Loose cables, 1.2 to 3.5 mm thick, hang beside the upright drives of a walking robot, where a bare shaft, 6.5 mm across, spins at up to 3,600 rpm; a fixed guard must keep them off it. The guard stands on a flat hub of 17 diameter and fits round a still neck of 15 diameter and 5.6 height on that hub, and must end below a pulley whose underside is 33.6 above the hub; a motor block stands 15 from the axis on one side. It carries no load beyond a cable's push, has to come off for service, and six are needed a year.

A plain tube does the job, turned from 6061-T6 bar and anodised.

It is 32.6 long, so it covers the shaft up to 1 mm below the pulley, and this gap is too narrow for even the thinnest of the cables, at 1.2. A tube 4 shorter would leave a gap of 5, where even the thickest, at 3.5, can slip through and reach the spinning shaft. The bore of 15.05 slips over the neck and stays more than 4 mm clear of the shaft all round. The neck is the only thing to hold on to, so an M2.5 set screw goes in from one side, 3.6 above the foot, well within the neck's height.

That screw settles the wall. With 21 outside the wall is 3 mm, which takes a 3 mm set screw whole, with nothing left standing out to snag a lead. The guard still passes the motor block with 4.5 to spare. The top edge has a 1.5 chamfer, because cables may rub there.

CAD program (FreeCAD, mm):

```python
"""Shaft guard. Slips over the neck on the hub, where a set screw holds it.

z points up from the middle of the drive's housing; the hub that the guard stands on is at z = 15.4.
"""

import FreeCAD as App
import Part
from FreeCAD import Vector

BREAK = 0.3
OUT_Z = -16.5  # the drive's output face, at its lower end; the hub's height is worked out from it
FAR_FLANGE = 1.1
HUB_Z = -OUT_Z - FAR_FLANGE
TOWER_D, TOWER_BORE, TOWER_TOP, TOWER_SCREW_Z = 21, 15.05, 48, 19  # the guard round a yaw drive's shaft; it ends 1 below the pulley, to keep out the thinnest cable


def turned(*profile):
    """Revolves a profile of (radius, z) about z."""
    points = [Vector(r, 0, z) for r, z in profile]
    face = Part.Face(Part.makePolygon(points + points[:1]))
    return face.revolve(Vector(0, 0, 0), Vector(0, 0, 1), 360)


guard = turned(
    (TOWER_BORE / 2 + BREAK, HUB_Z),
    (TOWER_BORE / 2, HUB_Z + BREAK),
    (TOWER_BORE / 2, TOWER_TOP),
    (TOWER_D / 2 - 1.5, TOWER_TOP),
    (TOWER_D / 2, TOWER_TOP - 1.5),
    (TOWER_D / 2, HUB_Z + BREAK),
    (TOWER_D / 2 - BREAK, HUB_Z),
)
screw_hole = Part.makeCylinder(2.5 / 2, TOWER_D, Vector(0, 0, TOWER_SCREW_Z), Vector(0, -1, 0))

result = guard.cut(screw_hole)
Part.show(result)
```
